Design the shaft that tilts two camera pods, one on each side of a robot's head. The cameras' cables must run inside it.

Positions are along the shaft from its middle, negative toward the drive:
- Ball bearings, bore 20, 12 mm wide, centred at ±56.
- Pod hubs, bore 20, from ±64 to ±82.35, each with an M5 set screw at ±76.35.
- Drive hub, bore 20, from -38.6 to -5.6, with an M5 set screw at -10.1. It slips at 5 N m.
- Encoder ring, bore 20, from 27.3 to 45.3, with its own set screws.

All set screws of hubs come from the same side. Two cables, one for each pod, enter between the drive hub and the encoder ring. Their plugs measure 8.2 mm over the corners and are already fitted. Everything slides on from the ends. Allow 100 N on a pod, 112 mm out. Travel is 139 degrees, in disinfectant mist; 50 a year.

Every neighbour has a 20 mm bore and slides on from an end, so the shaft is one diameter throughout, 19.98 mm, and 164.7 mm long. It is turned in one pass, which keeps both bearing seats in line. It is of stainless 316, which needs no plating that would spoil the fit. 303 cuts more freely, but its sulphur lets it pit in mist that holds chlorine, as many disinfectants do. 316 withstands that far better, and at 50 a year its slower turning matters little.

The plugs need more than 8.2 mm. A 12.7 mm bore passes them and leaves a 3.64 mm wall. 100 N on a pod, 56 mm outside its bearing, gives 5,600 / 655 = 8.5 MPa at the bearing.

The cables enter by a 10.5 mm hole in one wall, centred at +11, in the free stretch between drive hub and encoder. This is the weak spot in torsion. Even taken as a slit tube, it sees about 28 MPa at 5 N m. The cables flex over the hole's edges as the shaft swings, and sharp ones would cut into them. Both edges, outside and in the bore, are therefore rounded by 0.5 mm.

Three flats, 9 mm long and about 1 mm deep, lie under the hubs' set screws. They stop the hubs from turning, and burrs from the screws stay below the surface, so the hubs still slide off.

The model, in CadQuery:

```python
"""Tilt shaft, of stainless steel 316."""

import cadquery as cq

BLOCK = (124, 130)
GEAR_Z, GEAR_W = 24, 10  # the drive's gear: its mid-plane, from the face that carries the drive, at z = -46.12; its width
CLUTCH_FLANGE = 9
CLUTCH_LINING = 2.5
CLUTCH_FACE = GEAR_Z + GEAR_W / 2 + CLUTCH_LINING
GEAR_SET = CLUTCH_FACE + CLUTCH_FLANGE / 2
SHAFT_D, SHAFT_BORE, SHAFT_FLAT, FLAT_L, SLIP = 20, 12.7, 9, 9, 0.02
CHEEK_T = 15.88
CHEEK_X = BLOCK[0] / 2 - CHEEK_T
SHAFT_WINDOW = (11, 10.5)
SHIM, POD_PLATE_T, POD_BOSS = (26, 2), 6.35, (36, 12)
POD_PLATE_X = BLOCK[0] / 2 + SHIM[1]
SHAFT_HALF = POD_PLATE_X + POD_PLATE_T + POD_BOSS[1]

POD_SET = SHAFT_HALF - POD_BOSS[1] / 2
SHAFT_FLATS = (-POD_SET, GEAR_SET - CHEEK_X, POD_SET)


def flats_for_set_screws(zs):
    """Cutters for the flats on the -x side of a shaft along z."""
    return (
        cq.Workplane("YZ", origin=(-SHAFT_FLAT, 0, 0))
        .pushPoints([(0, z) for z in zs])
        .rect(SHAFT_D, FLAT_L)
        .extrude(-5)
    )


# the cameras' cables enter here
window = (
    cq.Workplane(cq.Plane(origin=(-SHAFT_D / 2, 0, SHAFT_WINDOW[0]), xDir=(0, 0, -1), normal=(1, 0, 0)))
    .circle(SHAFT_WINDOW[1] / 2)
    .extrude(SHAFT_D / 2)
)

shaft = (
    cq.Workplane("XY")
    .cylinder(2 * SHAFT_HALF, (SHAFT_D - SLIP) / 2)
    .edges("%CIRCLE")
    .chamfer(0.6)
    .faces(">Z")
    .workplane()
    .hole(SHAFT_BORE)
    .cut(flats_for_set_screws(SHAFT_FLATS))
    .cut(window)
    .edges("%BSPLINE")
    .fillet(0.5)  # the window's two rims, over which the cables flex
)

result = shaft
```
